Two people lift a bench refrigerated bath by the lower edges of the panels that close its sides; it weighs up to 30 kg empty, so each panel takes 30 x 9.81 / 2 = 147 N. Measured from the bench, the centreline and the front frame's face, the panel laps over that frame at y 0 and over the rear panel at y 391, with M4 screws into both at x 106, heights 70 and 364; the base's underside is at height 16 and its side at x 113, the feet reach out to x 106, and the deck's rim ends at height 419.3. Foam insulation reaches x 114 up to height 416.8 and only x 97 above that, the cabinet may be 260 mm wide, rooms are at 5 to 40 °C, and 6,000 panels are needed a year.

Lifting decides the lower edge. It is folded in as a 10 mm return that reaches 5.5 mm under the base's side with a 0.5 mm gap. The 147 N doesn't close that gap. Under two hands, each 80 mm wide, the return itself bends by 73.5 x 9³ / (3 x 210,000 x 80 / 12) = 0.01 mm, and the sheet above it tilts by about 147 x 9 x 400 / (3 x 210,000 x 385 / 12) = 0.026 rad, which lifts the return's edge by another 0.24 mm. So the load hangs on the four screws, 147 / 4 = 37 N each, which is little for M4; the base helps only at about twice that load. A panel that slips up whole in its 4.8 mm screw holes meets the deck's rim first, after 0.3 mm. The return stops 1.5 mm short of the feet. Hands go there, so the cut edges are broken by 0.25 mm.

The panel is 1.0 mm DC01 steel, laser-cut, folded and powder coated, 393 mm deep and 404.5 mm high. Flanges of 18 mm lap over the front frame and the rear panel. Their screw holes are at the same heights front and rear, so one shape, turned end for end, fits both sides of the cabinet.

The upper return is also 10 mm wide. It lies 0.3 mm under the deck's rim and 1.2 mm above the shoulder of the foam. The corners stay open between the folds, which saves welding them.

The part in build123d (millimetres):

```python
"""Side panel, the left one seen from the front.

The origin is on its outside, at mid-depth and at the lower edge: 117.5 mm left of the centreline,
195.5 mm behind the front frame's face and 14.5 mm above the bench. SIDE and SIDE_SCREWS count y
from the panel's own front, 1 mm ahead of that face.
"""

from build123d import *

PANEL_T = 1.0
EDGE_BREAK = 0.25  # on the cut edges of sheets that are too large to tumble
M4_CLEAR = 4.8
WIDTH, DEPTH, SKIRT_Z, CABINET_Z = 235, 393, 14.5, 419
FLANGE = 18
RIGHT = (1, 0, 0)
FORE = (0, -1, 0)
AFT = (0, 1, 0)
CUT, SIDES = Mode.SUBTRACT, (-1, 1)


def facing(way, x, y, z):
    """A place whose z axis points that way."""
    return Plane((x, y, z), x_dir=AFT if way[0] else RIGHT, z_dir=way).location


SIDE = Pos(-WIDTH / 2, DEPTH / 2, SKIRT_Z)
SIDE_SCREWS = [facing(way, s * 106, y, z) for way, y in ((FORE, 0), (AFT, DEPTH)) for s in SIDES for z in (70, 364)]


def folded(plane, corners, t, width, radii=None):
    """A strip of sheet, centred on the plane, bent round outside corners that run anticlockwise."""
    with BuildPart() as strip:
        with BuildSketch(plane.offset(-width / 2)):
            with BuildLine():
                Polyline(corners)
                offset(amount=t, side=Side.LEFT)
            make_face()
        extrude(amount=width, dir=plane.z_dir)
        for corner, r in zip(corners[1:-1], radii or [2 * t] * len(corners)):
            for skin in (1, 0):
                fillet(strip.edges().sort_by_distance(plane.from_local_coords(corner))[skin], r - skin * t)
    return strip.part


def pierce(place, seats, d):
    """Holes under the seats, in the piece that stands at place."""
    with Locations([place.inverse() * seat for seat in seats]):
        Cylinder(d / 2, 12, mode=CUT)


def broken(sheet, t, size):
    """The sheet with its cut edges broken, but for round holes and the ends of narrow slots and reliefs; size 0 leaves it as cut."""
    with BuildPart() as piece:
        add(sheet)
        if size:
            cut = piece.faces().filter_by(lambda f: 2 * f.area / f.outer_wire().length < 1.1 * t)
            skins = set((piece.faces() - cut).edges())
            chamfer(cut.edges().filter_by(lambda e: e in skins and e.length > 4 * t and not e.is_closed), size)
    return piece.part


edge = EDGE_BREAK

y, h = DEPTH / 2, CABINET_Z - SKIRT_Z
with BuildPart() as side:
    add(broken(folded(Plane.XY.offset(h / 2), [(FLANGE, y), (0, y), (0, -y), (FLANGE, -y)], PANEL_T, h - 4 * PANEL_T), PANEL_T, edge))
    add(broken(folded(Plane.XZ, [(10, h), (0, h), (0, 0), (10, 0)], PANEL_T, DEPTH - 8), PANEL_T, edge))  # hands lift by the lower return
    pierce(SIDE, SIDE_SCREWS, M4_CLEAR)

result = side.part
```
